- Holds and guides a hand-pulled locking pin in the cover of a gearbox, and keeps water out.
- Datum: the cover's top face, z 0, on the pin's axis.
- Cover: 11 mm thick, tapped M10 × 1 right through. The housing's face lies below it at z -11.
- Pin: 4 mm stem upward; collar 6.8 mm in diameter, from z -11 to -9 at rest. The guide must end its lift at 4.5 mm.
- Spring round the stem: 5.8 mm outside, 14 mm long when free, about 10.5 mm when fitted on the collar.
- Seal: O-ring 4 × 1 on the stem.
- The pin's knob comes down to z 8.
- Hand loads only; wet rooms, rarely serviced.
- 2,000 a year.

Its bores, thread and head lie on one axis, so it is turned from 303 bar, which cuts cleanly and doesn't rust.

Three bores step up from below. The widest, 7.1 mm, takes the collar and ends at z -4.5, so the collar meets its shoulder after exactly 4.5 mm of lift. The next, 6.1 mm, holds the spring and ends at z 1.5, which gives the fitted length of 10.5 mm. The last, 4.1 mm, guides the stem.

Above the spring, a groove 5.7 mm in diameter squeezes the 1 mm O-ring by 15% while the stem stands central. The stem's bore is closer than the other two, because their 0.3 mm of play would let the stem lean 0.15 mm to one side; the gap there would grow from 0.85 to 1 mm, the squeeze would be gone and water could pass. At 4.1 mm the stem leans 0.05 mm at most and the gap stays within 0.9 mm, which keeps at least 10%. The head is 14 mm across and 4.5 high, which leaves 3.5 mm under the knob, and has two flats 12 mm apart for a spanner.

The thread stops 1 mm short of the housing, so the head seats first. An undercut beneath the head lets it sit flat. Nothing on the part seals the thread, and water can creep along it into the gearbox, so the guide is screwed in with a thread-sealing adhesive, which also keeps it from working loose. The adhesive goes on the upper turns only, clear of the pin, and gets a day to set before the gearbox meets water, since it cures slowly on stainless steel.

The model, in CadQuery:

```python
"""Plunger guide."""

import cadquery as cq

COVER_T = 11
PLUNGER_TAP_D = 10  # M10 x 1, screwed in with thread-sealing adhesive
PLUNGER_LIFT = 4.5
PLUNGER_COLLAR = (6.8, 2)
PLUNGER_STEM = 4
GUIDE_D, GUIDE_H, GUIDE_FOOT, GUIDE_ROOF = 14, 4.5, 1 - COVER_T, 1.5
GUIDE_FLATS, GUIDE_GROOVE = 12, (2.3, 1.3, 5.7)  # spanner flats; start, width and diameter of the groove for the stem's O-ring
COLLAR_TOP = PLUNGER_COLLAR[1] - COVER_T
PLUNGER_SPRING = (0.6, 5.8, GUIDE_ROOF - COLLAR_TOP, 14)  # wire, outside, fitted and free length
GUIDE_BORES = [(d + play, top - GUIDE_FOOT)  # the stem has little play, so that its O-ring stays squeezed all round
               for d, play, top in ((PLUNGER_STEM, 0.1, GUIDE_H), (PLUNGER_SPRING[1], 0.3, GUIDE_ROOF), (PLUNGER_COLLAR[0], 0.3, COLLAR_TOP + PLUNGER_LIFT))]


def post(d, start, end):
    return cq.Workplane("XY", origin=(0, 0, start)).circle(d / 2).extrude(end - start)


def groove(r, start, width, depth):
    return cq.Workplane("XY", origin=(0, 0, start)).circle(r + 1).circle(r - depth).extrude(width)


def guide_profile():
    r, thread = GUIDE_D / 2, PLUNGER_TAP_D / 2
    return [(thread - 0.7, GUIDE_FOOT), (thread, GUIDE_FOOT + 0.7), (thread, 0), (r, 0), (r, GUIDE_H - 0.5), (r - 0.5, GUIDE_H)]


guide = (
    cq.Workplane("XZ")
    .polyline([(0, GUIDE_FOOT), *guide_profile(), (0, GUIDE_H)])
    .close()
    .revolve(360, (0, 0, 0), (0, 1, 0))
    .cut(groove(PLUNGER_TAP_D / 2, -2, 2, 0.7))
)
for d, depth in GUIDE_BORES:
    guide = guide.cut(post(d, GUIDE_FOOT, GUIDE_FOOT + depth))
guide = guide.cut(post(GUIDE_GROOVE[2], GUIDE_GROOVE[0], sum(GUIDE_GROOVE[:2])))

# the thread is slimmer than the flats, so they only touch the head
guide = guide.intersect(cq.Workplane("XY").box(2 * GUIDE_D, GUIDE_FLATS, 4 * GUIDE_D))

result = guide
```
